One side wall of a welded box beam, 220 mm deep, which carries a trolley and, on this wall, the wiring. Positions are x from the column's axis and z from the beam's underside. The beam runs from x = 88 to 1,568.
- An 80 mm square reducer passes through at (284, 117).
- A grease nipple is reached at (126, 26.5).
- A cable bundle passes a grommet for a 44 x 24 slot at (866, 19).
- M12 x 1 sensors: (479, 157), (1451, 157).
- Outer cable chain, M6: (120, 172), (120, 195). Inner chain, M4 screws from outside: (754, 18), (777, 18).
- Cable clamps, M5: (330, 36), (640, 36), (400, 79), (800, 79), (1200, 79). Earth, M5: (215, 80).
- Bending at the reducer: 2.1 kN m, shared with the opposite wall.

Nearly everything here is a hole in the right place, so a laser-cut plate of 6 mm S235 suits. It is 1,480 x 220 mm and welds to the roof. The small holes are drilled, and most are tapped.

The reducer's window is the one cut that matters for strength. At 84 mm square it gives the reducer 2 mm all round, and its corners are rounded by 8 mm. It lies close to mid-depth, where bending stress is least. Even if this wall took its half of the moment without the roof's help, the stress would be 1.05 x 10⁶ x 110 / 5.0 x 10⁶ = 23 MPa.

The grease hole is 22 mm wide, for a coupler. M5 and M6 threads in 6 mm of steel hold clamps and chain brackets without nuts inside the closed beam. Of the screw holes, only the inner chain's are plain, 4.5 mm, since its bracket is threaded.

CAD program (CadQuery, mm):

```python
"""Beam cable side, drawn lying flat: x from the column's axis, y up from the beam's underside (the brief's z), z outward from the wall's inner face."""

import math
import cadquery as cq

CLEAR = {4: 4.5, 5: 5.5, 6: 6.6, 8: 9, 10: 11, 12: 13.5, 16: 17.5}  # ISO 273, medium
BUNDLE_CLIP = (20, 18)
LEAD_CLIP = (4.5, 11)
SWITCH_D = 12


def grid(xs, ys):
    return [(x, y) for x in xs for y in ys]


REACH_MIN = 700
REACH_MAX = 1420
REACH_TRIP = 1
BLOCK_25 = (40, 5.5, 48, 84, 58, 35, 6, 8)
SCREW_X = 126
BALL_NUT_T = 15
BELT_8M = (8, 30, 1.6, 0.7, 3.2, 5)
PULLEY_8M = (24, 38, 70)
BEAM_Z, BEAM, BEAM_ROOT, BEAM_TIP, BEAM_T = 1490, 220, 88, 1574, 6
BEAM_TOP = BEAM_Z + BEAM
BEAM_END = BEAM_TIP - BEAM_T
ROOF_Z, FLOOR_TOP = BEAM_TOP - BEAM_T, BEAM_Z + BEAM_T
BRACKET_Z = 1524
REACH_PAD = (1100, 30, 9.6)  # as milled
REACH_SEAT = ROOF_Z - REACH_PAD[2]
TROLLEY_REAR = -220
TROLLEY_FRONT = 30
TROLLEY_T = 15
TROLLEY_TOP = REACH_SEAT - BLOCK_25[0]
TROLLEY_Z = TROLLEY_TOP - TROLLEY_T
DRIVE_X = 284
PULLEY_8M_R = PULLEY_8M[0] * BELT_8M[0] / (2 * math.pi)
REACH_BELT_Z = TROLLEY_Z - BELT_8M[2] - PULLEY_8M_R
REACH_GEAR_WINDOW = 84
REACH_SWITCH_XS = (REACH_MIN + TROLLEY_REAR - REACH_TRIP, REACH_MAX + TROLLEY_FRONT + REACH_TRIP)
REACH_SWITCH_Z = 1647
MAST_CHAIN, BEAM_CHAIN = (50, 35, 2.5, 80, 40), (27, 24, 2.5, 50, 25)
MAST_CHAIN_X = -40
MAST_CHAIN_MOVING = 1700
TONGUE_SCREWS = (15, 38)
BEAM_CHAIN_FIXED = 792
BEAM_CHAIN_Z = FLOOR_TOP + BEAM_CHAIN[1] / 2
BEAM_WAY, GREASE_WAY = (866, 19, 44, 24), 22  # in this wall: a slot (along, above the underside, length, height), and a hole at the ball nut
BUNDLE_CLIPS, LEAD_CLIPS, BEAM_EARTH = grid((330, 640), [BEAM_CHAIN_Z - BEAM_Z]), grid((400, 800, 1200), [68]), (215, 80)  # outside this wall: the middles of the clamped cables, and the earth screw


def make_beam_side():
    return (
        cq.Workplane("XY", origin=(0, 0, BEAM_T))
        .moveTo((BEAM_ROOT + BEAM_END) / 2, BEAM / 2)
        .rect(BEAM_END - BEAM_ROOT, BEAM)
        .extrude(-BEAM_T)
    )


MAST_CHAIN_SCREWS = [(MAST_CHAIN_X + 2 * MAST_CHAIN[3], MAST_CHAIN_MOVING - s - BEAM_Z) for s in TONGUE_SCREWS]
BEAM_CHAIN_SCREWS = [(BEAM_CHAIN_FIXED - s, BEAM_CHAIN_Z - BEAM_Z) for s in TONGUE_SCREWS]
CLIP_SCREWS = [(x, y + clip[1]) for clip, places in ((BUNDLE_CLIP, BUNDLE_CLIPS), (LEAD_CLIP, LEAD_CLIPS)) for x, y in places]

gear_window = (
    cq.Workplane("XY", origin=(DRIVE_X, REACH_BELT_Z - BEAM_Z, 0))
    .rect(REACH_GEAR_WINDOW, REACH_GEAR_WINDOW)
    .extrude(BEAM_T)
    .edges("|Z")
    .fillet(8)
)

result = (
    make_beam_side()
    .pushPoints([BEAM_WAY[:2]])
    .slot2D(*BEAM_WAY[2:])
    .cutBlind(-BEAM_T)
    .cut(gear_window)
    .pushPoints([(SCREW_X, BRACKET_Z - BALL_NUT_T / 2 - BEAM_Z)])
    .hole(GREASE_WAY)
    .pushPoints(MAST_CHAIN_SCREWS)
    .hole(6)
    .pushPoints(BEAM_CHAIN_SCREWS)
    .hole(CLEAR[4])
    .pushPoints([*CLIP_SCREWS, BEAM_EARTH])
    .hole(5)
    .pushPoints([(x, REACH_SWITCH_Z - BEAM_Z) for x in REACH_SWITCH_XS])
    .hole(SWITCH_D)
)
```
